Design the replaceable tip of a plunger gauge. It holds a bought 2.5 mm hard ball that touches the work, and it stops the spindle's inward travel.

The datum is the end face of the spindle, 3.99 mm across, with an M2.5 x 0.45 hole threaded 7 mm deep. The user changes the tip by hand, without tools. After 7 mm of travel the tip's shoulder must land on a bronze ring with a 4.0 mm bore. This ring lies 1.4 mm inside a recess 5.5 mm in diameter, which the tip has to enter.

A hand may push on the ball with 100 N, and a knock of 50 N may come from the side, 3.5 mm below the datum. Dust and oily fingers are normal. Quantity: 20,000 a year.

The 5.5 mm recess sets the diameter: 5.1 mm leaves 0.2 mm all round. After the 0.3 mm edge chamfer, the shoulder covers the bronze ring out to 4.5 mm. That is 3.3 mm² and 30 MPa under the 100 N push.

I turn it from C45 steel and plate it with nickel against oily hands. Twenty-eight straight knurl grooves give fingers a grip. The 4.5 mm shank has a 1.9 mm relief under the shoulder, so that it screws fully home. A side knock heels the tip over the spindle's edge and pulls this neck with 50 x 3.5 / 2.0 = 88 N, or 31 MPa.

The nose tapers to 2.9 mm. The ball rests in the cone left by the drill, and the lip is staked over it to a mouth of about 2.25 mm, so the ball cannot fall out. It stands 0.7 mm proud, which keeps the lip off flat work.

CAD program (FreeCAD, mm):

```python
"""Contact point."""

from math import radians, sin
import FreeCAD as App
import Part
from FreeCAD import Vector

DRILL_CONE = 0.3  # height of a 118 degree point, in diameters
LEAD = 0.3
POINT_THREAD = 2.5
POINT_SHANK = 4.5
POINT_RELIEF_D = 1.9
RELIEF_W = 1.1
POINT_D, POINT_L, POINT_END_D, KNURL_L, KNURL_TEETH, KNURL_DEPTH = 5.1, 5.4, 2.9, 3.5, 28, 0.2
BALL_D, BALL_OUT = 2.5, 0.7
BALL_Z = -POINT_L - BALL_OUT + BALL_D / 2
BALL_SEAT = BALL_D * (0.5 / sin(radians(59)) - DRILL_CONE)  # the ball lies in the drill's point

ORIGIN, AXIS = Vector(0, 0, 0), Vector(0, 0, 1)


def turned(outline):
    """A round piece from its (radius, z) outline."""
    points = [Vector(x, 0, z) for x, z in outline]
    return Part.Face(Part.makePolygon(points + points[:1])).revolve(ORIGIN, AXIS, 360)


r, shank, relief = POINT_D / 2, POINT_THREAD / 2, POINT_RELIEF_D / 2
point = turned([(0, -POINT_L), (POINT_END_D / 2, -POINT_L), (r, -KNURL_L), (r, -LEAD), (r - LEAD, 0), (relief, 0), (relief, RELIEF_W),
                (shank, RELIEF_W), (shank, POINT_SHANK - LEAD), (shank - LEAD, POINT_SHANK), (0, POINT_SHANK)])

groove = Part.Face(Part.makePolygon([
    Vector(r + KNURL_DEPTH, 0, 0),
    Vector(r, KNURL_DEPTH, 0),
    Vector(r - KNURL_DEPTH, 0, 0),
    Vector(r, -KNURL_DEPTH, 0),
    Vector(r + KNURL_DEPTH, 0, 0),
])).extrude(Vector(0, 0, -POINT_L))
knurl = [groove.rotated(ORIGIN, AXIS, 360 * i / KNURL_TEETH) for i in range(KNURL_TEETH)]

# drilled seat, closed in around the ball below its centre
ball_r = BALL_D / 2
ball_mid = ball_r * sin(radians(45))
tip = Vector(0, 0, BALL_Z + BALL_SEAT + DRILL_CONE * BALL_D)
shoulder = Vector(ball_r, 0, BALL_Z + BALL_SEAT)
equator = Vector(ball_r, 0, BALL_Z)
bottom = Vector(0, 0, BALL_Z - ball_r)
seat = Part.Face(Part.Wire([
    Part.LineSegment(tip, shoulder).toShape(),
    Part.LineSegment(shoulder, equator).toShape(),
    Part.Arc(equator, Vector(ball_mid, 0, BALL_Z - ball_mid), bottom).toShape(),
    Part.LineSegment(bottom, tip).toShape(),
])).revolve(ORIGIN, AXIS, 360)

result = point.cut(knurl).cut(seat)
Part.show(result)
```
